Design the part that keeps a timing belt from running off the lower end of its pulley inside a robot's arm. The pulley is fixed, with 60 teeth and a tip diameter of 94.35 mm; the belt's back stands 1.9 mm above the tips. It can only be fitted from below, after the endless belt is on.

The pulley sits on a post that ends in an M15 x 1 thread, and a lock nut with a 25 mm face clamps everything against the pulley's flat end. Screw bosses on the arm's inner wall turn round it at 50.3 mm radius. Only light sideways rubbing by the belt loads it, for years and without lubrication. The yearly number is 150.

Because the belt has to go on first, this end of the pulley can't have a flange of its own. A loose disc under the lock nut does the job and needs no screws.

It is 98 mm across, so it stands 1.8 mm above the tooth tips, almost level with the belt's back. That leaves 1.3 mm to the turning bosses. The pulley's end face supports it and the belt only brushes it, so 1 mm of stainless 304 is enough. The 15.2 mm hole slips over the M15 thread.

Laser cutting gives the whole shape in one step. The disc is then tumbled, because a burr at its rim would cut the belt, and passivated; there is no coating for the belt to wear off.

The part in CadQuery (millimetres):

```python
"""Elbow flange."""

import math
import cadquery as cq

PITCH_LINE = {3: 0.38, 5: 0.57}  # over a pulley's tips, by pitch
NUT_THREAD = 15
BELT_Z = -19.5
TEETH_W = 10
FLANGE_OVER = 3.5
FLANGE_T = 1
COUPLINGS = ((60, 30, 480, (76, -22), 76), (30, 30, 645, (105, -20.7), 141), (20, 40, 400, (72, -17), 38))
NUT_Z = BELT_Z - TEETH_W / 2 - FLANGE_T


def pitch_r(teeth, pitch):
    return teeth * pitch / (2 * math.pi)


def tip_r(teeth, pitch):
    return pitch_r(teeth, pitch) - PITCH_LINE[pitch]


teeth = COUPLINGS[0][0]

result = (
    cq.Workplane("XY")
    .workplane(offset=NUT_Z)
    .circle(round(2 * tip_r(teeth, 5) + FLANGE_OVER) / 2)
    .circle((NUT_THREAD + 0.2) / 2)
    .extrude(FLANGE_T)
)
```
